One end of a valve body, 35 by 22 mm, needs a cover that shuts in air at 8 bar, seats a return spring and stops the spool. On that end face, measured from its centre, the 10 mm spool bore lies 3.5 mm to the left, and M3 threads 8.5 mm deep lie at (13.5, 7.2) and (-13.5, -7.2). The spool, 9.9 mm across with a 4.3 mm hole in its end, must stop 1 mm beyond the face; it and the spring then press outward with up to 119 N. The spring is 4 mm across and rests 5 mm beyond the face. There is 12 mm of room behind the body, in splashing water at -10 to 50 °C, and 20,000 covers are wanted a year.

Spring seat, stop and seal recess open toward the body and the notches for the screw heads away from it, so one moulding in glass-filled polyamide forms them without machining. The cover is 7 mm thick, with 1° of draft.

A round room, 5 mm deep, leaves a 2 mm floor. From it rises a ring that ends 1 mm beyond the body's face. The spool lands on its rim, 4.6 to 8 mm across: 112 N on 34 mm² is 3.3 MPa. The spring stands inside the ring, which keeps it centred.

An O-ring of 1.6 mm cord lies in a recess 1.25 mm deep, squeezed by 22%. Air over its 15.5 mm circle pushes with 151 N, so the two screws share at most 270 N. Their heads sit on 4.3 mm lugs and stay below the cover's outer face. Pockets between the features leave floors and outer walls of 2 mm, but they don't reach between the room and each long edge, where 5 mm of solid would sink or hold voids as it cools. So the cover has a slot there from its outer face, midway between room and edge, 1.5 mm wide and 3.7 mm deep: 4 mm long at the upper edge and 7 mm at the lower, each centred between the hollows at its ends. That leaves walls of just under 2 mm on both sides of the slots, and 3.3 mm beneath them, about as much as between the room and the pockets.

The part in build123d (millimetres):

```python
"""End cover."""

from build123d import *

CUT = Mode.SUBTRACT
PZ = (0, 0, 1)
RECESS = 1.25
VALVE_L = 50
VALVE_W = 35
VALVE_H = 22
END, SIDE, TOP = VALVE_L / 2, VALVE_W / 2, VALVE_H / 2
COVER_L = 7
COVER_LUG = 4.3
END_SCREWS = [(13.5, 7.2), (-13.5, -7.2)]
COVER_NOTCHES = [(SIDE, TOP), (-SIDE, -TOP)]
SPOOL_Y = -3.5
SHIFT = 4.5
SPOOL_END = 23.75
COVER_POCKET = 5


def axial(at, way):
    return Plane(origin=at, z_dir=way)


def spin(line, mode=Mode.ADD, on=Plane.XY, ring=False):
    """Revolves (diameter, z) points, closed to the axis unless they are a ring's section."""
    line = line if ring else [(0, line[0][1]), *line, (0, line[-1][1])]
    with BuildSketch(Plane(on.origin, on.x_dir, -on.y_dir)) as section:
        Polygon(*dict.fromkeys((d / 2, z) for d, z in line), align=None)
    revolve(section.sketch, Axis(on.origin, on.z_dir), mode=mode)


def drafted(outline, z0, z1, angle, mode=Mode.ADD, radius=0):
    """Extrudes a sketch from z0, narrowing by the draft angle toward z1, where its edges take the radius."""
    for face in outline.sketch.faces():
        with BuildPart() as prism:
            extrude(Pos(0, 0, z0) * face, z1 - z0, PZ)
            draft(prism.faces().sort_by(Axis.Z)[1:-1], axial((0, 0, z0), (0, 0, z1 - z0)), angle)
            if radius:
                fillet(prism.edges().group_by(Axis.Z)[-1 if z1 > z0 else 0], radius)
        add(prism.part, mode=mode)


def cover_hollow():
    # The sealed spring room with its O-ring recess, and coring
    with BuildPart() as hollow:
        spin([(15.5, 0), (15.5, RECESS), (11.6, RECESS), (11.4, COVER_POCKET)], on=axial((SPOOL_Y, 0), PZ))
        with BuildSketch() as pockets:
            Polygon((0.5, -9), (15.5, -9), (15.5, 2.2), (9, 2.2), (9, 9), (0.5, 9), (4.6, 5.2), (6.3, 0), (4.6, -5.2), align=None)
            Polygon((-15.5, 9), (-15.5, -2.4), (-12.5, -2.4), (-12.5, 1.5), (-11.1, 5.2), (-7, 9), align=None)
            fillet(pockets.vertices(), 0.8)
        drafted(pockets, 0, COVER_POCKET, 1, radius=0.5)
    return hollow.part


with BuildPart() as cover:
    with BuildSketch():
        RectangleRounded(VALVE_W, VALVE_H, 1)
    extrude(amount=COVER_L, taper=1)
    fillet(cover.edges().group_by(Axis.Z)[-1], 0.6)
    with BuildSketch() as notches, Locations(*COVER_NOTCHES):
        RectangleRounded(14.6, 14.2, 3.3)
    drafted(notches, COVER_L, COVER_LUG, 1, CUT, 0.4)
    with BuildSketch() as slots:  # coring between the spring room and the long edges
        for x, y, length in ((-3.25, 8.3, 4), (-4.2, -8.3, 7)):
            with Locations((x, y)):
                RectangleRounded(length, 1.5, 0.6)
    drafted(slots, COVER_L, COVER_L - 3.7, 1, CUT, 0.3)
    add(cover_hollow(), mode=CUT)
    stop = SPOOL_END + SHIFT / 2 - END  # the spool lands on this rim
    spin([(4.4, COVER_POCKET), (8.2, COVER_POCKET), (8, stop), (4.6, stop)], on=axial((SPOOL_Y, 0), PZ), ring=True)
    with Locations(*END_SCREWS):
        Hole(1.7)

result = cover.part
```
